Wanted: the lower housing of a small suction fan, which gathers the air from the impeller and sends it out toward the tail (+y).

Origin: the motor's axis at its mounting face, z up.
- Motor below: pilot 8 mm wide and 1.5 mm high, two M2.5 threads, 4 mm deep, at x = ±8. Screws are 5 mm long with heads up to 2.1 mm high.
- Impeller: 60 mm in diameter, from z = 4.8 to 12.4, with a hub of 3.5 mm radius down to z = 3. It turns anticlockwise seen from above, at 16,000 rpm.
- A flat cover with the air inlet closes the housing at z = 13.
- Three posts carry rubber grommets at (41, -28), (-39, -27) and (-37, 22). Their grooves are 9 mm in diameter, from z = 11 to 13.
- Walls: one at y = -41, and the body's skirt at y = 32 where x = 40.

The flow is 3.6 l/s of filtered air. It runs in living rooms, so whistling is a fault. Yearly need: 100,000.

The channel must widen steadily as it collects air. I build the spiral from four arcs: the gap beside the impeller grows from about 2 mm at the cutwater to 10 mm at the outlet. The outlet is 21 mm wide and 11 mm high, so the air leaves at about 16 m/s. The cutwater's tip is rounded to 0.6 mm, since a sharp one tends to whistle.

Moulded ABS suits this shape: the core forms the spiral and a slide shuts off the outlet. Side walls are 1.8 mm thick.

The floor is 2 mm. The screws then reach 3 mm into the motor, and their heads stay at least 0.7 mm below the impeller's back plate. An 8.2 mm hole centres the motor on its pilot.

Three ears, 2 mm thick, fill the grommets' grooves at the rim's height. The scroll touches the robot only through rubber, which keeps much of the motor's hum out of the body.

The part in build123d (millimetres):

```python
"""Fan scroll."""

from math import atan2, cos, degrees, radians, sin, tan
from build123d import *

def polar(r, angle, x=0.0, y=0.0):
    return x + r * cos(radians(angle)), y + r * sin(radians(angle))


def pairs(*places):
    """Each place on the left and on the right."""
    return [(side * x, y) for x, y in places for side in SIDES]


def lean(height, draft=1.0):
    return height * tan(radians(draft))


SIDES = (1, -1)
WALL = 2.0
THIN = 1.8
DRAFT = 1.0
CORNER = 0.9
SCROLL_H = 13
SCROLL_R, SCROLL_STEP, CUTWATER_X, SCROLL_REACH = 40, 2.3, 19, 28  # the channel grows from 2 at the cutwater to 10
FAN_EARS = [(41, -28), (-39, -27), (-37, 22)]
FAN_MOTOR_HOLES = pairs((8, 0))
GROMMET = (6, 9, 12)


def slot(length, width, turn=0):
    with BuildSketch() as s:
        SlotOverall(length, width, rotation=turn)
    return s.sketch


def outline(*corners):
    """A polygon; a third number rounds that corner."""
    with BuildSketch() as s:
        Polygon(*(c[:2] for c in corners), align=None)
        for x, y, r in (c for c in corners if len(c) > 2):
            fillet(s.vertices().sort_by_distance((x, y, 0))[0], r)
    return s.sketch


def section(*corners, start=0):
    """A half section (radius, height) to revolve about z from the bearing start."""
    return Rot(0, 0, start) * (Plane.XZ * outline(*corners))


def drafted(sketch, z0, z1, at=((0, 0),), draft=DRAFT):
    """The sketch extruded from z0 to z1, up or down, narrowing on its way; one at each place (x, y) or (x, y, turn)."""
    face = sketch.face()
    face, way = face if face.normal_at().Z > 0 else -face, (0, 0, abs(z1 - z0))
    solid = Solid.extrude_taper(face, way, draft) if draft else Solid.extrude(face, way)
    solid = solid if (z1 > z0) == (solid.center().Z > 0) else solid.mirror(Plane.XY)
    return [Location((x, y, z0), (0, 0, sum(turn))) * solid for x, y, *turn in at]


def stand(sketch, z0, z1, at=((0, 0),), draft=DRAFT):
    add(drafted(sketch, z0, z1, at, draft))


def bore(d, z0, z1, at=((0, 0),), lead=0.0, draft=0.0):
    """Holes from z0 to z1, with a lead-in chamfer at z0."""
    way, r = 1 if z1 > z0 else -1, d / 2
    mouth = [(r + lead, z0), (r, z0 + way * lead)] if lead else [(r, z0)]
    tool = Solid.revolve(section((0, z0), *mouth, (r - lean(abs(z1 - z0), draft), z1), (0, z1)).face(), 360, Axis.Z)
    add([Pos(x, y) * tool for x, y in at], mode=Mode.SUBTRACT)


def level(edges, z):
    """The edges that lie at that height."""
    return ShapeList(edge for edge in edges if all(abs((edge @ t).Z - z) < 1e-4 for t in (0, 0.5, 1)))


def eased(solid, z, r):
    """The solid with its edges at that height rounded: as a pocket, it leaves a round inside corner."""
    return solid.fillet(r, level(solid.edges(), z))


def scroll_outline(grow=0.0, reach=SCROLL_REACH, tip=0.0):
    """The volute, a spiral of four arcs about the corners of a square, and its outlet toward the tail (+y)."""
    half, outer = SCROLL_STEP / 2, SCROLL_R + grow
    centres = [(-half, half), (-half, -half), (half, -half), (half, half)]
    with BuildSketch() as s:
        with BuildLine():
            arcs = [CenterArc(at, outer - half - (3 - k) * SCROLL_STEP, 90 * k, 90) for k, at in enumerate(centres)]
            Line(arcs[-1] @ 1, arcs[0] @ 0)
        make_face()
        Polygon((CUTWATER_X - grow, half), (outer, half), (outer, reach), (CUTWATER_X - grow, reach), align=None)
        if tip:  # a sharp cutwater tends to whistle
            fillet(s.vertices().sort_by_distance((CUTWATER_X, SCROLL_REACH - 2, 0))[0], tip)
    return s.sketch


with BuildPart() as p:
    stand(scroll_outline(THIN), SCROLL_H, 0)
    for x, y in FAN_EARS:
        stand(slot(25, 15), SCROLL_H, SCROLL_H - WALL, [(*polar(-5, degrees(atan2(y, x)), x, y), degrees(atan2(y, x)))], 0)
    add(eased(drafted(scroll_outline(0, SCROLL_REACH + 5, 0.6), SCROLL_H + 1, WALL)[0], WALL, CORNER), mode=Mode.SUBTRACT)
    bore(GROMMET[1], SCROLL_H, SCROLL_H - WALL, FAN_EARS)
    bore(8.2, 0, WALL, lead=0.3)
    bore(2.7, 0, WALL, FAN_MOTOR_HOLES)

result = p.part
```
